A small submersible hangs from a crane partly by its bow. Each side rail of its welded frame, an 80 × 80 × 8 mm stainless box, needs stiffening from below over its most loaded length.

Lengths run aft from the centre of the forward keel post:
- The bow sling pulls the rail up at −340 mm with 10.6 kN, which includes 2 g. Count on no relief from weights that hang between.
- Treat the rail as held from +485 mm aft, where the arch's brace lands on its top.
- Two 80 × 80 mm keel posts stand below, at 0 and +455 mm. They are cut to whatever depth you choose.
- A hanger plate and a gusset under the rail limit the length: their near faces are at −220 and +680 mm.
- Sea water, with free flooding.
- 8 a year.

The moment at the brace is 10.6 kN × 0.825 m = 8.7 kN m. The rail alone would see about 197 MPa, near the yield of annealed 316. Depth is the cheapest cure, so I add a second box below: 80 wide to match the rail, 40 deep, 5 mm wall. Together they bring the stress down to about 117 MPa.

A closed box also gives the posts a seat, and two straight walls to carry their load up into the rail's walls. The seat is flat over its middle 60 mm only. The posts' side walls stand under its rounded edges, where the gap opens to 10 mm and the weld must fill it. A flat bar would need far more metal for the same depth.

The piece is stock 316 section, sawn square to 715 mm. It starts flush with the front of the forward post, at −40 mm, and ends at +675 mm, 5 mm short of the gusset. So it runs well past the brace, where the moment peaks. It needs no other machining.

The part in CadQuery (millimetres):

```python
"""Rail doubler, drawn about its own middle, which lies 317.5 mm aft of the forward keel post's centre.

DOUBLER_Y counts from a point 205 mm aft of that post's centre.
"""

import cadquery as cq

BOX = 80
DOUBLER_H, DOUBLER_Y = 40, (-245, 470)  # deepens each rail where the bow overhangs the brace
KEEL_WALL = 5

length = DOUBLER_Y[1] - DOUBLER_Y[0]

bore = (
    cq.Workplane("XY")
    .box(BOX - 2 * KEEL_WALL, length, DOUBLER_H - 2 * KEEL_WALL)
    .edges("|Y")
    .fillet(KEEL_WALL)
)

doubler = (
    cq.Workplane("XY")
    .box(BOX, length, DOUBLER_H)
    .edges("|Y")
    .fillet(2 * KEEL_WALL)
    .cut(bore)
)

result = doubler
```
